Two gear clusters in each milling machine are shifted by a fork, and one design should serve both.

The fork slides 50 mm each way on a fixed rod of 20 mm. The cluster's shaft is parallel to it, 175 mm away. The cluster has a groove 14 mm wide, 56 mm in diameter at its floor, between collars of 70 mm. It is already in place when the fork comes in from the side.

Take the groove's middle plane as datum. A lever moves the fork by a 12 mm pin, 60 mm along the rod from that plane, on the side away from the cluster. The pin's tip is 21 mm from the rod's axis and the lever's arm 31 mm. As it swings, the pin goes from 7 mm below the rod's axis to 9 mm above. Stop pins on the rod leave free space from -75 to +128 mm.

The pin pushes with up to 250 N. Oil splashes everywhere. We build 600 forks a year.

The main risk is that the fork jams on its rod, because it is pushed on one side and resisted 175 mm away on the other. The two forces act about 200 mm apart. I make the boss 103 mm long, so each end of its bore presses on the rod with about 1.5 times the pin's push. At a friction of 0.1 that costs about 30% of the push. The same length meets the stop pins exactly at the ends of the travel.

The jaws are open, so they pass over the mounted cluster. They are 13.8 mm thick in the 14 mm groove. The lever's pin runs in an open slot 12.1 mm wide, which lets it rise and fall as it swings.

The blade is 12 mm thick and widens towards the jaws. At the boss it sees 250 x 157 / 790, about 50 MPa, which grey iron carries. Iron also slides well on oiled steel. At 600 a year a pattern pays; the casting is parted through boss and blade.

The part in OpenSCAD (millimetres):

```openscad
// Speed fork.

$fn = 96;

DRAFT = 1.2;
SMALL_STOCK = 2.5;
CLUSTER_HEAD = [70, 56, 7, 14];
FORK_X = -175;
FORK_ROD = 20;
FORK_LUG = 60;
FORK_WEB = 12;
FORK_FACE = -30;
FORK_FLOOR = -19;
FORK_SLOT = 12.1;
FORK_BOSS = [-25, 78];

collar = CLUSTER_HEAD[0];
groove = CLUSTER_HEAD[1];
width = CLUSTER_HEAD[3];
half = width / 2 - 0.1;
reach = -FORK_X;
jaw = groove / 2 + 0.3;
pad = width / 2 + SMALL_STOCK;
eps = 0.1;

function unit(v) = v / norm(v);

// A counterclockwise outline with corners of radius r, moved inward by inset.
function rounded(corners, r, inset, steps = 16) =
    let (n = len(corners))
    [for (i = [0 : n - 1])
        let (
            p = corners[i],
            u = unit(p - corners[(i + n - 1) % n]),
            v = unit(corners[(i + 1) % n] - p),
            turn = atan2(cross(u, v), u * v),
            s = sign(turn),
            n1 = [u[1], -u[0]],
            n2 = [v[1], -v[0]],
            centre = p - s * r * (n1 + n2) / (1 + n1 * n2),
            a = atan2(n1[1], n1[0])
        )
        for (k = [0 : steps])
            let (b = a + turn * k / steps)
            centre + (s * r - inset) * [cos(b), sin(b)]
    ];

// A cast wall: the outline (y, z) lies in the parting at x = 0, and narrows by the draft toward both ends.
// The outline is symmetric in z; its lower half comes first, from low to high y.
module drawn(corners, r, depth) {
    levels = [-depth, 0, depth];
    sections = [for (x = levels) rounded(corners, r, abs(x) * tan(DRAFT))];
    n = len(sections[0]);
    cap = [for (i = [0 : n / 2 - 2])
        each [[i, i + 1, n - 1 - i], [i + 1, n - 2 - i, n - 1 - i]]];
    sides = [for (k = [0 : 1]) for (i = [0 : n - 1])
        let (
            j = (i + 1) % n,
            a = k * n + i,
            b = (k + 1) * n + i,
            c = (k + 1) * n + j,
            d = k * n + j
        )
        each [[a, b, c], [a, c, d]]];
    polyhedron(
        points = [for (k = [0 : 2]) for (p = sections[k]) [levels[k], p[0], p[1]]],
        faces = concat(
            cap,
            [for (t = cap) [2 * n + t[2], 2 * n + t[1], 2 * n + t[0]]],
            sides
        ),
        convexity = 4
    );
}

// One side of a drafted rectangular lug, from the parting along +x.
module lug_half(size, length) {
    inset = 2 * length * tan(DRAFT);
    rotate([90, 0, 90])
        linear_extrude(length, scale = [1 - inset / size[0], 1 - inset / size[1]])
            square(size, center = true);
}

module blade() {
    intersection() {
        drawn([
            [0, -FORK_WEB / 2],
            [reach - collar / 2 - 12, -FORK_WEB / 2],
            [reach - collar / 2 - 4, -pad],
            [reach + 6, -pad],
            [reach + 6, pad],
            [reach - collar / 2 - 4, pad],
            [reach - collar / 2 - 12, FORK_WEB / 2],
            [0, FORK_WEB / 2]
        ], 3, collar / 2);
        linear_extrude(2 * pad + 2, center = true)
            polygon([
                [FORK_ROD / 2 + 4, 0],
                [collar / 2 - 1, reach - groove / 2],
                [collar / 2 - 1, reach + 8],
                [-collar / 2 + 1, reach + 8],
                [-collar / 2 + 1, reach - groove / 2],
                [-FORK_ROD / 2 - 4, 0]
            ]);
    }
}

module lug() {
    y0 = FORK_FACE - SMALL_STOCK;
    y1 = -6;
    size = [y1 - y0, 32];
    translate([0, (y0 + y1) / 2, FORK_LUG]) {
        lug_half(size, 15);
        mirror([1, 0, 0]) lug_half(size, 19);
    }
}

// Parted through the boss and the blade, at x = 0.
module fork_casting() {
    blade();
    translate([0, 0, FORK_BOSS[0]])
        cylinder(d = FORK_ROD + 16, h = FORK_BOSS[1] - FORK_BOSS[0]);
    lug();
}

difference() {
    fork_casting();

    // Faces of the jaw
    for (side = [0, 1])
        mirror([0, 0, side])
            translate([-collar, reach - collar, half])
                cube([2 * collar, collar + 10, width - half]);

    // Face of the lug, and its slot
    translate([-20, FORK_FACE - 10, FORK_BOSS[0]])
        cube([40, 10, FORK_BOSS[1] - FORK_BOSS[0]]);
    translate([-30, FORK_FACE - 1, FORK_LUG - FORK_SLOT / 2])
        cube([56, FORK_FLOOR - FORK_FACE + 1, FORK_SLOT]);

    // Jaw
    translate([0, reach, -half - eps])
        cylinder(r = jaw, h = 2 * (half + eps));
    translate([-jaw, reach, -half - eps])
        cube([2 * jaw, 10, 2 * (half + eps)]);

    // Rod
    translate([0, 0, FORK_BOSS[0] - eps])
        cylinder(d = FORK_ROD, h = FORK_BOSS[1] - FORK_BOSS[0] + 2 * eps);
}
```
